Visitors look into the open mouth of an 8 m dinosaur from several metres away, and its biggest upper teeth must read clearly, at 55 to 70 mm long. Each stands in a drilled hole, 8 mm across and 18 mm deep, in the soft coated foam of the lip. The foam's surface is slightly uneven round the hole. Neighbouring teeth stand about 40 mm apart along the lip. The teeth should rake back toward the throat. They carry no working load but stay outdoors all year. The yearly need is 280.

Soft foam cannot hold a tooth by a flat face alone, so each has a 7.8 mm peg that reaches 18 mm into the hole, with 0.2 mm left for glue. The end of the peg has a 1 mm chamfer to start it.

The tooth is 62 mm long and 30 mm across at its root, which leaves about 10 mm to a neighbour of the same size. The body carries on 3 mm below the lip's surface, so uneven foam shows no gap round it. It stays thick for the first third, then tapers to a 2.7 mm blunt tip that is less likely to chip than a point. The tip leans 10.5 mm toward the throat.

Resin printing gives a smooth surface and makes a batch at a time. At 280 a year it saves cutting a mould, and the shape can still change after the first figures. Bare printing resin yellows and turns brittle in sunlight, though, so each tooth is fully cured and then gets two coats of UV-blocking clear polyurethane lacquer before it is glued in. The peg is masked, so that the glue grips bare resin and keeps its 0.2 mm. The lacquer weathers too: it is looked at once a year, and renewed on the figure where it has dulled.

The model, in FreeCAD:

```python
"""Large tooth, drawn upside down: the lip's surface is at z = 0, the tip points to +Z and leans to +X, toward the throat.
Printed in resin; all but the peg gets a UV-blocking clear lacquer before it is glued in."""

import FreeCAD as App
import Part
from FreeCAD import Vector

TEETH = {"Large tooth": (30, 62), "Medium tooth": (24, 50), "Small tooth": (17, 34)}
TOOTH_PEG = (8, 18)
TOOTH_SUNK = 3


def tooth(d, length):
    sections = []
    for share, size, lean in ((0, 1, 0), (0.3, 0.92, 0.01), (0.65, 0.6, 0.06), (1, 0.09, 0.17)):
        center = Vector(lean * length, 0, share * (length + TOOTH_SUNK) - TOOTH_SUNK)
        circle = Part.Circle(center, Vector(0, 0, 1), size * d / 2)
        sections.append(Part.Wire(circle.toShape()))
    body = Part.makeLoft(sections, True, False, False, 8)
    peg = Part.makeCylinder((TOOTH_PEG[0] - 0.2) / 2, TOOTH_PEG[1], Vector(0, 0, -TOOTH_PEG[1]))
    part = body.fuse(peg).removeSplitter()
    peg_end = min(part.Edges, key=lambda e: e.CenterOfMass.z)
    return part.makeChamfer(1, [peg_end])


result = tooth(*TEETH["Large tooth"])
Part.show(result)
```
